Six coils are wound by needle straight onto the teeth of a small motor's stator. This part covers the front end of the steel stack and holds the coil heads. Heights count from the stack's end face.

- Stack: 39.94 mm outside, 21 mm bore, six teeth 4 mm wide. A 1.5 mm hole lies in each tooth's root, at radius 18.3.
- Slots run from radius 11.2 to 17.7 and open 2.5 mm wide to the bore. Each is lined with 0.25 mm film, which must not slip out endways.
- Coils fill radius 12.3 to 16.65; their heads rise 4.8 mm. The needle needs its 1.8 mm lane between neighbouring coils.
- A 20.2 mm rotor turns inside.
- The next part stands 6.8 mm from the stack.
- The wire is class F, at 24 V; the part must not feed a flame.
- 20,000 a year.

Wire pulled tight round a steel edge would cut its enamel, so a 1 mm plate covers the stack's end and the coils bear on plastic. A square edge of glass-filled plastic can nick enamel too, so the plate's upper edges along each tooth are rounded to 0.5 mm, about the wire's own thickness. Flame-retardant PA6 with 30% glass keeps thin walls stiff under the wire, and moulding makes all of them at once.

The plate's openings follow the slots, inset by the film's thickness, so its edge covers the film's end and shuts it in. Three pegs, 1.4 mm thick and 2.5 long, drop into every second tooth hole and set the angle.

Each tooth has an inner and an outer wall, 5.4 mm high, which stand 0.6 mm above the coil heads and stop the turns from sliding off. The inner walls end in bevels that leave the needle's way open. The bore is 21.6 mm, slightly back from the stack's, so plastic never comes nearest the rotor.

Walls taper by 0.6 degrees, and everything draws straight out along the axis.

CAD program (CadQuery, mm):

```python
"""Front insulator."""

import math
import cadquery as cq

LEAD_IN, MOULD_DRAFT = 0.3, 0.6
TEETH = 6
TOOTH_W = 4
SLOT_TOP, SLOT_BOTTOM, SLOT_OPENING, SLOT_R, TIP_R = 11.2, 17.7, 2.5, 0.9, 0.3
PLATE_T, PLATE_D, PLATE_BORE = 1, 38.6, 21.6
WIRE_EDGE_R = 0.5  # rounds the plate's upper edges, over which the wire is pulled
LINER_T, LINER_PLAY = 0.25, 0.03  # polyester film lines each slot
DOWEL_CIRCLE = 18.3
DOWEL_D = 1.4
DOWEL_L = 2.5
GUARD_H, GUARD_T, GUARD_PLAY, GUARD_OUT_W, GUARD_BACK = 5.4, 1.1, 0.15, 11, 12  # the walls that hold each coil head
COIL_IN = 12.3
COIL_OUT = 16.65
TOOTH_PITCH = 360 / TEETH
LINED = LINER_PLAY + LINER_T
HALL_FACE, HALL_PLAY = 11.2, 0.1  # their difference, 11.1, is where the inner walls' bevels start, measured along the slot; named for the Hall latches that walls of the same shape seat at the stack's other end
GUARD_LEAN = GUARD_H * math.tan(math.radians(MOULD_DRAFT))  # how far the draft brings a wall's faces in at its top


def turned(corners, angle):
    """Corners (x, y), turned about the axis."""
    c, s = math.cos(math.radians(angle)), math.sin(math.radians(angle))
    return [(x * c - y * s, x * s + y * c) for x, y in corners]


def about_axis(body, angle):
    """The body, turned about the axis."""
    return body.rotate((0, 0, 0), (0, 0, 1), angle)


def slot_room(inset=0):
    """The winding room of the slot that lies along X: under the tooth tips, up the flanks, and round the yoke."""
    top, bottom, flank = SLOT_TOP + inset, SLOT_BOTTOM - inset, TOOTH_W / 2 + inset
    half, quarter = math.radians(TOOTH_PITCH / 2), math.radians(TOOTH_PITCH / 4)
    tip = (top * math.sin(half) - flank) / math.cos(half)
    root_x = (bottom * math.cos(half) + flank * math.sin(quarter)) / math.cos(quarter)
    root_y = (root_x * math.sin(half) - flank) / math.cos(half)
    corners = [(top, -tip), (root_x, -root_y), (bottom / math.cos(quarter), 0), (root_x, root_y), (top, tip)]
    return (
        cq.Sketch()
        .polygon(corners + corners[:1])
        .vertices("not >X").fillet(SLOT_R - inset)
        .reset()
        .vertices(">X").fillet(bottom)
        .reset()
    )


def outer_guard_outline(inset=0):
    """The outer wall's section, drawn in by the inset."""
    inner = COIL_OUT + GUARD_PLAY + inset
    outer = COIL_OUT + GUARD_PLAY + GUARD_T - inset
    side = GUARD_OUT_W / 2 - inset
    inner_x, outer_x = math.sqrt(inner**2 - side**2), math.sqrt(outer**2 - side**2)
    return (
        cq.Sketch()
        .segment((inner_x, -side), (outer_x, -side))
        .arc((outer, 0), (outer_x, side))
        .segment((inner_x, side))
        .arc((inner, 0), (inner_x, -side))
        .assemble()
        .vertices().fillet(TIP_R - inset)
        .reset()
    )


def outer_guard():
    """A curved wall across the root of the tooth that lies along X."""
    top = outer_guard_outline(GUARD_LEAN).moved(cq.Location(cq.Vector(0, 0, GUARD_H)))
    return cq.Workplane("XY").placeSketch(outer_guard_outline(), top).loft(ruled=True)


def inner_guard():
    """The wall across that tooth's tip. Its bevelled ends leave the needle's way open."""
    front, back, side = PLATE_BORE / 2 + 0.05, GUARD_BACK, SLOT_OPENING / 2 + 0.05
    lip = HALL_FACE - HALL_PLAY
    end = turned([(front - 1, -side), (lip, -side), (back, lip - back - side)], TOOTH_PITCH / 2)
    flat = COIL_IN - GUARD_PLAY
    knee = (flat, (back - flat * math.cos(math.radians(TOOTH_PITCH / 2))) / math.sin(math.radians(TOOTH_PITCH / 2)))
    half = end + [knee]
    corners = [(x, -y) for x, y in half] + half[::-1]
    bore = cq.Workplane(obj=cq.Solid.makeCone(front, front + GUARD_LEAN, GUARD_H))
    return cq.Workplane("XY").polyline(corners).close().extrude(GUARD_H, taper=MOULD_DRAFT).cut(bore)


def make_front_insulator():
    """End plate on z = 0, its pegs below it, and the coil heads' walls above."""
    insulator = cq.Workplane("XY").circle(PLATE_D / 2).circle(PLATE_BORE / 2).extrude(PLATE_T)
    opening = cq.Workplane("XY").box(COIL_IN, SLOT_OPENING, PLATE_T, centered=(False, True, False))
    slot = cq.Workplane("XY").placeSketch(slot_room(LINED)).extrude(PLATE_T).union(opening)
    for i in range(TEETH):
        insulator = insulator.cut(about_axis(slot, (i + 0.5) * TOOTH_PITCH))

    flanks = insulator.faces(">Z").edges("%LINE").sort(lambda e: e.Length())[-2 * TEETH:]
    insulator = flanks.fillet(WIRE_EDGE_R)  # the rounding runs on round each slot, up to its opening

    dowels = (
        cq.Workplane("XY")
        .polarArray(DOWEL_CIRCLE, 0, 360, TEETH // 2)
        .circle(DOWEL_D / 2)
        .extrude(-DOWEL_L)
    )
    insulator = insulator.union(dowels).faces("<Z").edges().chamfer(LEAD_IN)

    inner, outer = inner_guard(), outer_guard()
    for i in range(TEETH):
        insulator = insulator.union(about_axis(inner, i * TOOTH_PITCH))
        insulator = insulator.union(about_axis(outer, i * TOOTH_PITCH))
    return insulator


result = make_front_insulator()
```
